The front of a welded gantry cell needs a level member at waist height. It ties the two front posts together, takes the upper ends of two sloping braces, and gives the fitter a place to park two tools.

Measured from its middle:
- The posts are 100 mm square, and their facing sides are 2,100 apart.
- The braces, also 100 wide, meet its underside centred at 271 to each side. Each covers 130 along it.
- A tool setter stands on top with M6 screws at 334 and 234 to the left.
- A loose bar, 6 across and 150 long, is kept upright at 650 to the left and must stand out far enough to grip.
- A person may lean on it with 1 kN anywhere.

Indoor use. 15 are needed a year.

This is a plain beam between two posts, so I take S355 tube, 100 x 100 x 5, sawn square to 2,100. The width matches posts and braces, which lets all faces lie flush for welding.

Strength is no issue. With 1 kN midway between a brace and a post, 779 apart, the moment is 195 N m, and 195,000 / 55,900 mm³ = 3.5 MPa.

The 5 mm wall holds about five turns of M6, so the setter's two screws go straight into threads in the top. The bar drops through a 6.5 hole and stands on the inside of the lower wall, 95 below the top, which leaves 55 to grip. These holes are drilled through a template once the frame is welded, since welding moves things.

A 3.5 hole in the underside lets the air out while the ends are welded shut.

The part in CadQuery (millimetres):

```python
"""Waist rail."""

import cadquery as cq

WIDTH = 2300
TUBE, WALL, CORNER = 100, 5, 6
SPAN = WIDTH - 2 * TUBE
VENT = 3.5  # lets the air out of a tube as it is welded shut
TOMMY_D = 6
TOMMY_X = -650
SETTER_X, SETTER_SCREWS = -300, (-34, 66)  # where the tool setter is parked, and its two M6 screws as measured from there


def tube(long, wide=TUBE, high=TUBE, wall=WALL, corner=CORNER):
    """Hollow section along x, centred on the origin."""
    bore = (
        cq.Workplane("XY")
        .box(long, wide - 2 * wall, high - 2 * wall)
        .edges("|X")
        .fillet(corner - wall)
    )
    return cq.Workplane("XY").box(long, wide, high).edges("|X").fillet(corner).cut(bore)


def rail(long, wide=TUBE, high=TUBE, wall=WALL, corner=CORNER, vent=VENT):
    """A tube along x, with its vent underneath."""
    return (
        tube(long, wide, high, wall, corner)
        .faces("<Z")
        .workplane(origin=(long / 4, 0, -high / 2))
        .circle(vent / 2)
        .cutBlind(-wall)
    )


result = (
    rail(SPAN)
    .faces(">Z")
    .workplane(origin=(0, 0, TUBE / 2))
    .pushPoints([(SETTER_X + x, 0) for x in SETTER_SCREWS])
    .circle(6 / 2)
    .cutBlind(-WALL)
    .faces(">Z")
    .workplane(origin=(TOMMY_X, 0, TUBE / 2))
    .circle((TOMMY_D + 0.5) / 2)
    .cutBlind(-WALL)
)
```
